At the elbow end of a robot's lower arm, twelve M8 screws hold a reducer. Their counterbores are 15 mm across on an 84 mm circle, and the heads end 1 mm below the floor of a round recess, 105 mm across and 2 mm deep. This part covers them, to keep out dust and spatter and to give the cables that move past a smooth surface. In the middle stands a grease nipple with an 11 mm hexagon, which must stay within reach of a grease gun and a socket. Three M4 threads on a 48 mm circle are there to hold the cover. One per robot, 100 a year.

A flat disc is enough, since the screw heads already lie below the recess's floor. I laser-cut it from 2 mm S235 sheet, so it finishes flush with the casting and leaves no rim for a cable to catch on. It is painted.

The counterbores reach out to a radius of 42 + 7.5 = 49.5 mm. At 104 mm in diameter the disc overlaps them by 2.5 mm and still drops into the recess with 0.5 mm of play all round.

The middle hole is 24 mm across. The nipple's hexagon measures 12.7 mm over its corners, which leaves more than 5 mm all round for a socket. Three 4.5 mm holes take M4 button-head screws, whose low, rounded heads are kind to the cables.

The part in build123d (millimetres):

```python
"""Elbow cap."""

import math
from typing import NamedTuple
from build123d import *

Z = Vector(0, 0, 1)
SCREW_PITCH = {3: 0.5, 4: 0.7, 5: 0.8, 6: 1, 8: 1.25, 10: 1.5, 12: 1.75, 16: 2}
CLEARANCE = {3: 3.4, 4: 4.5, 5: 5.5, 6: 6.6, 8: 9, 10: 11, 12: 13.5, 16: 18}  # ISO 273
COUNTERBORE = {3: 6.5, 4: 8, 5: 10, 6: 11, 8: 15, 10: 18, 12: 20, 16: 26}  # DIN 974
CLINCH = {4: (5.4, 7.9), 5: (6.4, 8.7)}  # self-clinching nuts: shank, body


def spot(out, level, u, v):
    """The point (u, v) on the plane square to a main axis at that level: (y, z) for X, (x, z) for Y, (x, y) for Z."""
    return Vector(level, u, v) if abs(out.X) > 0.5 else Vector(u, level, v) if abs(out.Y) > 0.5 else Vector(u, v, level)


def ring(out, level, circle, count, start=0, centre=(0, 0)):
    turns = [math.radians(start + 360 * k / count) for k in range(count)]
    return [spot(out, level, centre[0] + circle / 2 * math.cos(a), centre[1] + circle / 2 * math.sin(a)) for a in turns]


def point(place, *p):
    return (place * Pos(Vector(*p))).position


def heading(place, *v):
    return (point(place, *v) - place.position).normalized()


def facing(at, out, x_dir=None):
    """The place at a point whose z looks along out."""
    return Location(Plane(at, x_dir=x_dir, z_dir=out))


class Holes(NamedTuple):
    """Like holes. out points out of the metal; sink is a counterbore (diameter, height) that rises above the spots."""
    spots: list
    out: Vector
    d: float
    depth: float
    pitch: float = 0
    blind: bool = False
    sink: tuple = ()
    reamed: bool = False
    countersink: float = 0


class Screws(NamedTuple):
    """Like screws. The spots lie under the heads; grip is what they clamp."""
    spots: list
    out: Vector
    size: int
    length: float
    grip: float
    standard: str = "ISO4762"

    def at(self, *places):
        return self._replace(spots=[point(p, s) for p in places for s in self.spots], out=heading(places[0], self.out))

    def clearance(self, sunk=0):
        return Holes(self.spots, self.out, CLEARANCE[self.size], self.grip, sink=(COUNTERBORE[self.size], sunk) if sunk else ())

    def tapped(self, through=0):
        pitch = SCREW_PITCH[self.size]
        depth = through or math.ceil(self.length - self.grip + 1.5 * pitch)
        return Holes([s - self.out * self.grip for s in self.spots], self.out, self.size, depth, pitch, blind=not through)

    def clinched(self, sheet):
        """The holes for their self-clinching nuts."""
        return Holes([s - self.out * self.grip for s in self.spots], self.out, CLINCH[self.size][0], sheet)


class Seat(NamedTuple):
    """A machined round recess, from the middle of its floor up along out."""
    floor: Vector
    out: Vector
    d: float
    height: float
    lead: float = 0


class Pocket(NamedTuple):
    """A milled flat or pocket, from its floor at level up along out; radius 0 faces the piece off."""
    out: Vector
    level: float
    us: tuple
    vs: tuple
    height: float
    radius: float = 0


class Keyseat(NamedTuple):
    """A round-ended slot; floor is the middle of its floor."""
    floor: Vector
    out: Vector
    width: float
    length: float
    height: float
    along: Vector = Z
    through: bool = False


CAP_SHEET, CAP_D = 2, (146, 104)
CAP_SCREWS = Screws(ring(Z, CAP_SHEET, 48, 3), Z, 4, 10, CAP_SHEET, "ISO7380")


def across(size, middle=0):
    return middle - size / 2, middle + size / 2


def rounded(corners):
    """A face through corners (x, y) or (x, y, radius)."""
    face = Face(Wire.make_polygon([c[:2] for c in corners]))
    for x, y, *radius in corners:
        if radius and radius[0]:
            face = face.fillet_2d(radius[0], [face.vertices().sort_by_distance((x, y, 0))[0]])
    return face if face.normal_at().Z > 0 else -face


def oblong(us, vs, radius=0):
    return rounded([(us[0], vs[0], radius), (us[1], vs[0], radius), (us[1], vs[1], radius), (us[0], vs[1], radius)])


def teardrop(a, b):
    """The face inside a band round two circles (x, y, radius)."""
    ca, cb = Vector(a[:2]), Vector(b[:2])
    way = (cb - ca).normalized()
    left, right = (way.rotate(Axis.Z, side * math.degrees(math.acos((a[2] - b[2]) / (cb - ca).length))) for side in (1, -1))
    return Face(Wire([Edge.make_three_point_arc(ca + left * a[2], ca - way * a[2], ca + right * a[2]), Edge.make_line(ca + right * a[2], cb + right * b[2]),
                      Edge.make_three_point_arc(cb + right * b[2], cb + way * b[2], cb + left * b[2]), Edge.make_line(cb + left * b[2], ca + left * a[2])]))


def spun(outline):
    """The solid that an outline of (radius, z) or (radius, z, fillet) sweeps about z."""
    return Solid.revolve(Plane.XZ * rounded(outline), 360, Axis.Z)


def tap_drill(holes):
    return round(holes.d - holes.pitch + 0.01, 1)


def cutters(feature):
    """The solids that a machined feature takes away."""
    if isinstance(feature, Pocket):
        plane = Plane.YZ if feature.out.X else Plane.XZ if feature.out.Y else Plane.XY
        floor = Pos(spot(feature.out, feature.level, 0, 0)) * (plane * oblong(feature.us, feature.vs, feature.radius))
        return [Solid.extrude(floor, feature.out * feature.height)]
    if isinstance(feature, Keyseat):
        ends = [(x, 0, feature.width / 2) for x in across(feature.length - feature.width)]
        return [Solid.extrude(facing(feature.floor, feature.out, feature.along) * teardrop(*ends), feature.out * feature.height)]
    r = feature.d / 2
    if isinstance(feature, Seat):
        top, lead = feature.height, feature.lead
        mouth = [(r, top - lead), (r + lead, top)] if lead else [(r, top)]
        return [facing(feature.floor, feature.out) * spun([(0, 0), (r, 0), *mouth, (0, top)])]
    if feature.sink:
        line = [(0, feature.sink[1]), (feature.sink[0] / 2, feature.sink[1]), (feature.sink[0] / 2, 0), (r, 0)]
    elif feature.countersink:
        line = [(0, 0), (feature.countersink / 2, 0), (r, r - feature.countersink / 2)]
    else:
        line = [(0, 0), (r, 0)]
    line.append((r, -feature.depth))
    if feature.blind and feature.pitch:
        core, deep = tap_drill(feature) / 2, feature.depth + 2 * feature.pitch
        line += [(core, -feature.depth), (core, -deep), (0, -deep - 0.6 * core)]
    else:
        line.append((0, -feature.depth - 0.6 * r * feature.blind))
    tool = spun(line)
    return [facing(s, feature.out) * tool for s in feature.spots]


def machine(*features):
    add([solid for feature in features for solid in cutters(feature)], mode=Mode.SUBTRACT)


d = CAP_D[1]

with BuildPart() as cap:
    with BuildSketch():
        Circle(d / 2)
        Circle(12, mode=Mode.SUBTRACT)
    extrude(amount=CAP_SHEET)
    machine(CAP_SCREWS.clearance())

result = cap.part
```
